- The clear front of a pressure housing; a camera looks through it from straight up to straight down.
- Datum: the front face of the housing's flange.
- The camera turns about a cross axis 13 mm ahead of the datum and sweeps a ball of 38 mm radius. The picture should not change with the tilt.
- The flange has a bore of 44 mm radius and an O-ring in its face at 49 mm radius.
- A retaining ring leaves room for a rim of 54.2 mm radius and 3 mm thickness, and an opening of 46.8 mm radius ahead of it.
- 1.0 MPa of water outside, air inside, and knocks against rock.
- Yearly need: 300.

If the wall is a sphere about the camera's own axis, the lens looks square through it at every tilt. The half ball is therefore centred 13 mm ahead of the flange, on a short skirt; only near the two ends of the tilt does part of the picture pass through the skirt.

Polycarbonate takes knocks that would crack acrylic, and 300 a year justify a polished mould. The outer radius of 46 mm passes the ring. With a 3.5 mm wall the inside is 42.5 mm, which leaves 4.5 mm round the camera. Stress in the ball is 1.0 x 46 / (2 x 3.5) = 6.6 MPa, and in the skirt 46 / 3.5 = 13 MPa, against about 60 MPa yield.

The lip is 3 mm thick and reaches 54 mm radius, so it covers the O-ring. The skirt has draft inside and out. The gate sits on a flat 0.8 mm deep in the lip's edge: its stub has 1 mm of room under the ring, and is outside both the view and the seal.

The outer corner between skirt and lip has a radius of 1 mm. Polycarbonate is sensitive to notches, and a knock on the side of the ball pulls at just this corner, so if it were sharp it could crack there. The skirt's foot has only 0.6 mm of room in the ring's opening, less than the radius takes up. The ring's designer is therefore asked for a 1 mm chamfer on the inner edge that lies on the lip, which leaves 0.6 mm beside the radius too.

The model, in CadQuery:

```python
"""Dome. The gate's stub stands on a flat of the lip, clear of the ring and outside the seal."""

import math
import cadquery as cq

DRAFT = 1
DOME_R, DOME_WALL, DOME_RISE, DOME_LIP_R, DOME_LIP = 46, 3.5, 13, 54, 3
GATE_FLAT = 0.8  # on the dome's lip, under the ring
DOME_FOOT_R = 1  # against a notch between skirt and lip; the ring's edge needs a 1 mm chamfer to clear it


def dome_arc(r):
    return [(r * math.sqrt(0.5), DOME_RISE + r * math.sqrt(0.5)), (0, DOME_RISE + r)]


dome_room = (
    cq.Workplane("XZ")
    .lineTo(DOME_R - DOME_WALL + 0.25, 0)
    .lineTo(DOME_R - DOME_WALL, DOME_RISE)
    .threePointArc(*dome_arc(DOME_R - DOME_WALL))
    .close()
    .revolve(360, (0, 0, 0), (0, 1, 0))
)

gate_flat = (
    cq.Workplane(
        cq.Plane(
            origin=(DOME_LIP_R - GATE_FLAT, 0, 0),
            xDir=(0, 1, 0),
            normal=(1, 0, math.tan(math.radians(DRAFT))),
        )
    )
    .rect(2 * DOME_LIP_R, 2 * DOME_LIP_R)
    .extrude(10)
)

result = (
    cq.Workplane("XZ")
    .lineTo(DOME_LIP_R, 0)
    .lineTo(DOME_LIP_R - 0.1, DOME_LIP)
    .lineTo(DOME_R + 0.2, DOME_LIP)
    .lineTo(DOME_R, DOME_RISE)
    .threePointArc(*dome_arc(DOME_R))
    .close()
    .revolve(360, (0, 0, 0), (0, 1, 0))
    .edges("%CIRCLE")
    .filter(lambda e: abs(e.radius() - DOME_R - 0.2) < 0.01)
    .fillet(DOME_FOOT_R)
    .cut(dome_room)
    .cut(gate_flat)
)
```
